Two toothed belts pull a sliding lid, one at each side. Design the piece that ties a belt to the lid's front bar. It also marks the ends of travel.

Origin: on the bar's underside, midway between two M3 screws that stand 9 mm apart along the travel and reach 8 mm down. x points to the side wall, z up, mm.
- Belt: T5, 6 mm wide, centred at x = 16. Its back is 1.0 thick and is allowed 1.2, from z = -19.7 to -18.5, with the teeth below.
- The lid's guide fills everything beyond x = 10 above z = -7.8.
- Fixed stops: 8 mm round, centred at z = -26.5, reaching from the wall in to x = 12.
- Inductive switches, 4 mm range on all metals, aluminium too, have their tops at z = -30.
- A cargo box's rim lies at z = -29, up to x = 6.

Pull is 75 N a belt. 2,000 a year.

The belt lies under the guide and the bar lies beside it, so the clamp is a stem that drops from the bar and reaches outward below the guide. That outline is constant along the travel: extruded 6063-T6, sawn into 20 mm lengths. Only the belt's slot is left out of the die: at 1.2 mm high and 7.3 mm deep it would need a tongue of six to one, where about three to one is usual. A 1.2 mm slitting saw cuts it, after the pockets are drilled in the solid arm.

A 10 mm wide stem holds two M3 threads, 10 mm deep. The arm has a slot 1.2 mm high, open toward the wall, into which the belt's back slips sideways. Four 2.7 mm pockets at 5 mm pitch are drilled along the slot's lower side and catch the teeth, so the pull goes through about 19 N a tooth and not through friction.

Below the slot a foot reaches down to z = -28. It overlaps the fixed stops by 8 mm of their length, and passes 2 mm above the switches, within their range. The stem ends higher, at z = -23.2, well above the cargo box.

The part in FreeCAD (millimetres):

```python
"""Belt clamp. x and y are the brief's; z counts from the ground, so the bar's underside, the brief's z = 0, is at z = 628."""

import FreeCAD as App
import Part
from FreeCAD import Vector

LID_Z = 632
SLAT_R = 4
LEAD_Y = 332
SHAFT_Z = 596
PULLEY_R = 12.3
BELT_X = 230
BELT_W = 6
BELT_T = 1.2
CLAMP_X = 214
CLAMP_L = 20
TOOTH_D, TEETH = 2.7, [(y, SHAFT_Z + PULLEY_R - 0.2) for y in (-7.5, -2.5, 2.5, 7.5)]  # the clamp's pockets for the belt's teeth
CLAMP_Y = LEAD_Y + 15
CLAMP_FOOT = 600
X = Vector(1, 0, 0)
Z = Vector(0, 0, 1)


def holes(points, way, d, depth):
    return [Part.makeCylinder(d / 2, depth, p, way) for p in points]


def drillings(points, way, d, depth):
    """Blind holes with the point of a 118 degree drill."""
    tips = [Part.makeCone(d / 2, 0.01, 0.3 * d, p + way * depth, way) for p in points]
    return holes(points, way, d, depth) + tips


CLAMP_SCREWS = [(s * CLAMP_X, CLAMP_Y + d) for s in (1, -1) for d in (-4.5, 4.5)]


def clamp_section():
    """From the clamp's screws outward; the back of the belt's upper run lies in the slot, and the foot under it meets the stops."""
    top, belt, reach = LID_Z - SLAT_R, SHAFT_Z + PULLEY_R, BELT_X - CLAMP_X
    foot = [(reach - 6, belt - 3.5, 1), (reach - 6, CLAMP_FOOT, 1), (reach + 4, CLAMP_FOOT, 1)]
    return [(-5, top), (-5, belt - 3.5, 1), *foot, (reach + 4, belt), (reach - BELT_W / 2 - 0.3, belt), (reach - BELT_W / 2 - 0.3, belt + BELT_T), (reach + 4, belt + BELT_T),
            (reach + 4, belt + 5), (5, belt + 5, 1), (5, top)]


def make_belt_clamp():
    section = clamp_section()
    points = [Vector(c[0], -CLAMP_L / 2, c[1]) for c in section]
    clamp = Part.Face(Part.makePolygon(points + points[:1])).extrude(Vector(0, CLAMP_L, 0))

    # the corners with a radius, as edges along y
    rounded = [Vector(c[0], 0, c[1]) for c in section if len(c) > 2]
    edges = [e for e in clamp.Edges if any(e.CenterOfMass.distanceToPoint(p) < 1e-4 for p in rounded)]
    clamp = clamp.makeFillet(1, edges)

    spots = [Vector(0, y - CLAMP_Y, LID_Z - SLAT_R) for _, y in CLAMP_SCREWS[:2]]
    pockets = [Vector(BELT_X - CLAMP_X + 4, y, z) for y, z in TEETH]
    clamp = clamp.cut(holes(spots, -Z, 3, 10))
    clamp = clamp.cut(holes(spots, -Z, 2.5, 13))
    clamp = clamp.cut(drillings(pockets, -X, TOOTH_D, BELT_W + 1.3))
    return clamp.removeSplitter()


result = make_belt_clamp()
Part.show(result)
```
